- Upper half of a finger sleeve, through which a powered arm lifts and bends the finger.
- It serves index, middle and ring, three in each product: 60,000 a year.
- Datum: the middle of its rear edge, X toward the fingertip. The rear edge is sewn to a strip 22.5 mm wide.
- A deeper pocket under the finger is sewn to its sides and round the tip; the finger needs 71 mm of length.
- A plastic shoe, 17.2 mm wide and about 20 mm long, is stitched on top, centred between X 44 and 49 and 1.3 to 1.7 mm to the thumb's side of the middle, depending on the finger. Its four stitch holes lie 3.5 mm to each side of its own centre line.
- The shoe pulls up with at most 10.5 N before it lets go.
- Worn on sweaty skin, and washed.

The shoe wants a flat seat, while the finger wants a rounded edge. I press faced neoprene, 1.5 mm thick, hot over a finger-shaped pad and trim it square at the rear.

The panel is 22.5 mm wide and 71 mm long, with a crown of only 3.2 mm, because the pocket below takes the finger's depth. A 3 mm radius runs along the sides and round the tip. It leaves a flat 16.5 mm wide, which holds all the stitches and all but about 2 mm of the shoe's width.

The flat runs at one height along the sleeve. The shoe can therefore sit anywhere from X 44 to 49, and one pressing tool serves three fingers. So shallow a panel also lies open under a sewing machine, which reaches both its faces before the pocket closes it. The tip is almost a half circle, so the seam goes round it without a corner.

CAD program (build123d, mm):

```python
"""Long sleeve back."""

import math
from build123d import *

DRAFT = 1
FABRIC_T = 1.5
SLEEVE_W = 22.5
SLEEVE_CROWN = 3.2
SLEEVES = {"long": (71, 15.5), "little": (43, 13)}  # length, and depth of the pocket at its mouth


def outline(*corners):
    """A polygon; a corner's third number is its radius."""
    area = sum(a[0] * b[1] - a[1] * b[0] for a, b in zip(corners, corners[1:] + corners[:1]))
    with BuildSketch() as sketch:
        Polygon(*[c[:2] for c in (corners if area > 0 else corners[::-1])], align=None)
        for x, y, r in (c for c in corners if len(c) == 3):
            fillet(sketch.vertices().sort_by_distance((x, y, 0))[0], r)
    return sketch.sketch


def panel(x0, x1, y0, y1, r=0):
    return outline(*[(x, y, r) if r else (x, y) for x, y in ((x0, y0), (x1, y0), (x1, y1), (x0, y1))])


def rise(sketch, z0, z1, mode=Mode.ADD, lean=DRAFT, on=Location()):
    """Extrudes a sketch from level z0 to z1 of the frame "on", and drafts it so that it narrows on the way."""
    start, blocks = Plane((0, 0, z0), z_dir=(0, 0, z1 - z0)), []
    for face in sketch.faces():
        with BuildPart() as block:
            extrude(face.moved(Pos(0, 0, z0)), abs(z1 - z0), dir=start.z_dir)
            if lean:
                draft(block.faces().filter_by(lambda wall: abs(wall.normal_at().Z) < 0.5), start, lean)
        blocks.append(block.part.moved(on))
    return add(blocks, mode=mode)


def rounded_form(plan, height, radius, taper=0, wall=0):
    """A pad of this outline, less a wall. It is so high at x = 0, falls by the taper and has a rounded edge."""
    with BuildPart() as form:
        with BuildSketch():
            add(plan)
            if wall:
                offset(amount=-wall, kind=Kind.INTERSECTION)
        extrude(amount=height + 2)
        top = Plane((0, 0, height), z_dir=(math.sin(math.radians(taper)), 0, math.cos(math.radians(taper)))).offset(-wall)
        split(bisect_by=top, keep=Keep.BOTTOM)
        crown = form.faces().filter_by(top).sort_by(Axis.Z)[-1]
        fillet(crown.edges().sort_by(Axis.X)[1:], radius - wall)
    return form.part


def shaped_panel(*form):
    """Cloth drawn over a rounded pad, and trimmed at x = 0."""
    with BuildPart() as cloth:
        add(rounded_form(*form))
        add(rounded_form(*form, wall=FABRIC_T), mode=Mode.SUBTRACT)
        rise(panel(0, 100, -20, 20), -1, 30, Mode.INTERSECT, 0)
    return cloth.part


def sleeve_plan(kind, grow=0):
    half, length = SLEEVE_W / 2 + grow, SLEEVES[kind][0] + grow
    return outline((-6, -half), (length, -half, half - 0.7), (length, half, half - 0.7), (-6, half))


def sleeve_back_form(kind):
    return sleeve_plan(kind), SLEEVE_CROWN, SLEEVE_CROWN - 0.2, 0


result = shaped_panel(*sleeve_back_form('long'))
```
